- Pivot between a flat coupling link and the middle joint block of a prosthetic finger; the link turns on it every time the finger bends.
- Block: aluminium, 7.4 mm wide, with a 2.2 mm slot in its middle for the link, so each cheek is 2.6 mm thick.
- Link: 2 mm thick stainless strip with a 2.04 mm eye.
- Cheek holes: 2.05 mm on the entry side, with a 90 degree countersink 3.8 mm across, and 2 mm nominal on the far side, which may be threaded.
- Both ends must stay within the block's width, because the segment's fork runs close by.
- Pull from the link: up to 250 N in a full grip, 560 N with 25 kg hooked on the finger (estimates).
- It goes in from one side, with hand tools and removable threadlocker, once the link is in place. The link's eye is greased, but not sealed.
- A year's need is 1,200.

A plain pin would need something to hold it in a 7.4 mm block, so pivot and fastener are one piece. A standard M2 screw is threaded along its length and would saw at the link's eye. This one is plain, 2 mm in diameter, down to 4.8 mm below the head's top: exactly past the slot. Only the last 2.2 mm, in the far cheek, is threaded M2. The thread's run-out against the shank, about 0.8 mm, would jam in a far cheek threaded from the slot on, and could leave the head that much proud. So the block's designer is asked to run the 2.05 mm hole on 0.8 mm into the far cheek, 5.6 mm deep from the entry face, and to thread only the rest; 1.2 mm of full thread, three turns, then holds the screw.

The link loads it in double shear. At 560 N each plane takes 280 N, or 89 MPa on the plain shank, and about 160 MPa if the far plane falls on the thread's core. Free-cutting steel bears that and turns quickly, but it fails in bending. In the far cheek only the full thread bears, and its middle lies 1.4 mm past the slot; with 0.1 mm of play beside the link and a quarter of the link's thickness, 0.5 mm, the arm is 2 mm. As a loose pin the screw takes 280 x 2 = 560 N mm, or 710 MPa on the shank, and this steel yields at about 440 MPa. It bears a full grip, at 320 MPa, but 25 kg on the finger would bend it. So the screw is of 42CrMo4, turned and broached soft, then quenched and tempered to a yield of 900 MPa. Halfway along the run-out, where it is about 1.75 mm thick, the moment is down to 280 x 1 = 280 N mm, or 530 MPa. Nickel plating protects it.

The 90 degree head is 3.8 mm across and, once the run-out has its room, lies flush in the entry cheek. With 7 mm of length the tip stays 0.4 mm inside the other face. The drive is a broached six-lobe recess, 0.66 mm deep.

CAD program (CadQuery, mm):

```python
"""Link screw."""

import cadquery as cq

PIN_D = 2
HEAD_D, SINK_D, RECESS = {2: 3.8, 2.5: 4.7}, {2: 4.4, 2.5: 5.5}, 0.33  # ISO 14581 heads in ISO 15065 countersinks


def turned(points):
    """A half section (radius, z), revolved."""
    return cq.Workplane("XZ").polyline(points).close().revolve(360, (0, 0), (0, 1))


LINK_SCREW_L = 7  # plain for 4.8, the rest M2; 42CrMo4, quenched and tempered to a yield of 900 MPa


def six_lobes(d):
    depth = RECESS * d
    lobes = cq.Workplane("XY").polarArray(0.48 * d, 0, 360, 6).circle(0.17 * d).extrude(-depth)
    return cq.Workplane("XY").circle(0.44 * d).extrude(-depth).cut(lobes)


def make_screw(d, length, sink=None):
    """ISO 14581 countersunk screw with a six-lobe recess; its origin is on top of the head, which lies flush in a countersink of that diameter."""
    head, high = HEAD_D[d] / 2, ((sink or SINK_D[d]) - d) / 2
    rim = [(head, 0)] if sink else [(head, 0), (head, head - SINK_D[d] / 2)]
    body = turned([(0, 0), *rim, (d / 2, -high), (d / 2, 0.2 - length), (d / 2 - 0.2, -length), (0, -length)])
    return body.cut(six_lobes(d))


hole_d, depth = 1.2, RECESS * PIN_D
drill = turned([(0, 0), (hole_d / 2, 0), (hole_d / 2, -depth), (0, -depth - 0.3 * hole_d)])

result = make_screw(PIN_D, LINK_SCREW_L, sink=HEAD_D[2]).cut(drill)
```
